At the end of a robot arm, this flange offers a tool face to ISO 9409-1-50-4-M6 and is gripped by hand to guide the arm. Measured down from the last joint's seam, the joint's disc, 76 mm across, reaches 12 into it, held by eight radial M3 at 5.75 and clocked by a 4 mm dowel at 6, all under a rubber band 11 wide on an 84 seat; inside go leads and a module 52 across and 6 high, with two M3 on a 42 circle, and at 23 down a button and a socket, M8 x 1 with 12 mm heads, sit 40 degrees apart in the side. The joint is 88 across and peaks at 70 N m, the load is 5 kg centred 260 below the tool face, and 60 a year are needed.

Nearly every surface is round, so the flange is turned from 6061-T6 bar, then milled, drilled in a jig and tumbled. It is 86 across and 56 long.

Below, a 63 nose carries the standard's face: a 31.5 recess, four M6 threads 10 deep on a 50 circle, and a 6 mm dowel hole.

Above, the joint's disc enters a socket 76 by 12, with a slot for its dowel. 70 N m at 38 mm over eight screws is 230 N each.

The room for the module is 62 wide and ends at 40. That leaves a 10 mm floor over the recess, and 3 mm over the drilled M6 holes. Its 12 mm side wall gives button and socket 10 mm of thread behind flat seats 2 deep.

The part in CadQuery (millimetres):

```python
"""Tool flange."""

import cadquery as cq


BAND_W = 11.5


class SMALL:
    socket, socket_l = 76, 12
    seam_screws = (8, 3, 10)


class KEY:
    slot = (4.04, 8.5)


class TOOL:
    d, body, long, nose = 86, 44, 56, 63
    recess, circle, room = 31.5, 50, 62
    port_z, port_seat, ports = -23, 13, (-90, -130)


class TOOL_MODULE:
    screws, z = 42, 4 - TOOL.body  # on the floor of the flange's room


PITCH = {3: 0.5, 6: 1}
CLEARANCE = {3: 3.4}
SUNK_HEAD = 2.24


def tap(body, spots, d, depth):
    """Tapped holes. A blind one is drilled three pitches deeper."""
    thread = spots.circle(d / 2).extrude(depth)
    core = spots.circle((d - PITCH[d]) / 2).extrude(depth + 3 * PITCH[d])
    return body.cut(thread).cut(core)


def countersink(screw, depth, r, z):
    """For ISO 10642 heads."""
    head, shank = SUNK_HEAD * screw / 2, CLEARANCE[screw] / 2
    return (
        cq.Workplane("XZ", origin=(r, 0, z))
        .polyline([(0, 0), (0, head), (shank - head, shank), (-depth, shank), (-depth, 0)])
        .close()
        .revolve(360, (0, 0), (1, 0))
    )


def band_seat(s):
    return s.socket + 2 * s.seam_screws[1] + 2 * (s.seam_screws[1] < 5)


r, nose, recess = TOOL.d / 2, TOOL.nose / 2, TOOL.recess / 2
seat, socket, room = band_seat(SMALL) / 2, SMALL.socket / 2, TOOL.room / 2
shoulder = -TOOL.body - 4

# Turned body, with its 45 degree chamfers
flange = (
    cq.Workplane("XZ")
    .polyline([
        (0, 6 - TOOL.long),
        (recess, 6 - TOOL.long),
        (recess, 0.5 - TOOL.long),
        (recess + 0.5, -TOOL.long),
        (nose - 0.5, -TOOL.long),
        (nose, 0.5 - TOOL.long),
        (nose, shoulder),
        (r - 4, shoulder),
        (r, shoulder + 4),
        (r, -BAND_W),
        (seat, -BAND_W),
        (seat, 0),
        (socket + 0.5, 0),
        (socket, -0.5),
        (socket, -SMALL.socket_l),
        (room, -SMALL.socket_l),
        (room, TOOL_MODULE.z),
        (0, TOOL_MODULE.z),
    ])
    .close()
    .revolve(360, (0, 0), (0, 1))
)

# Key slot through the socket's wall
socket_slot = (
    cq.Workplane("XY")
    .center((socket + seat) / 2, 0)
    .rect(seat - socket + 2, KEY.slot[0])
    .extrude(-KEY.slot[1])
)
flange = flange.cut(socket_slot)

# The radial screws of the socket
count, screw = SMALL.seam_screws[:2]
seam_hole = countersink(screw, 4.5, seat, -BAND_W / 2)
for k in range(count):
    flange = flange.cut(seam_hole.rotate((0, 0, 0), (0, 0, 1), 360 * (k + 0.5) / count))

# Tool screws and dowel, from the nose
nose_face = cq.Workplane("XY", origin=(0, 0, -TOOL.long))
flange = tap(flange, nose_face.polarArray(TOOL.circle / 2, 45, 360, 4), 6, 10)

# A blind reamed hole is drilled a little deeper
tool_dowel = nose_face.pushPoints([(0, TOOL.circle / 2)])
flange = flange.cut(tool_dowel.circle(6 / 2).extrude(8))
flange = flange.cut(tool_dowel.circle((6 - 0.2) / 2).extrude(8 + 0.5))

# Module screws, down into the floor of the room
module_spots = cq.Workplane("YX", origin=(0, 0, TOOL_MODULE.z)).pushPoints(
    [(0, TOOL_MODULE.screws / 2), (0, -TOOL_MODULE.screws / 2)]
)
flange = tap(flange, module_spots, 3, 5.5)

# Ports, each with a flat seat
port_seat = cq.Workplane("YZ", origin=(r, 0, TOOL.port_z)).circle(TOOL.port_seat / 2).extrude(-2)
port_hole = cq.Workplane("YZ", origin=(r, 0, TOOL.port_z)).circle(8 / 2).extrude(-2 - 11)
port = port_seat.union(port_hole)
for a in TOOL.ports:
    flange = flange.cut(port.rotate((0, 0, 0), (0, 0, 1), a))

result = flange
```
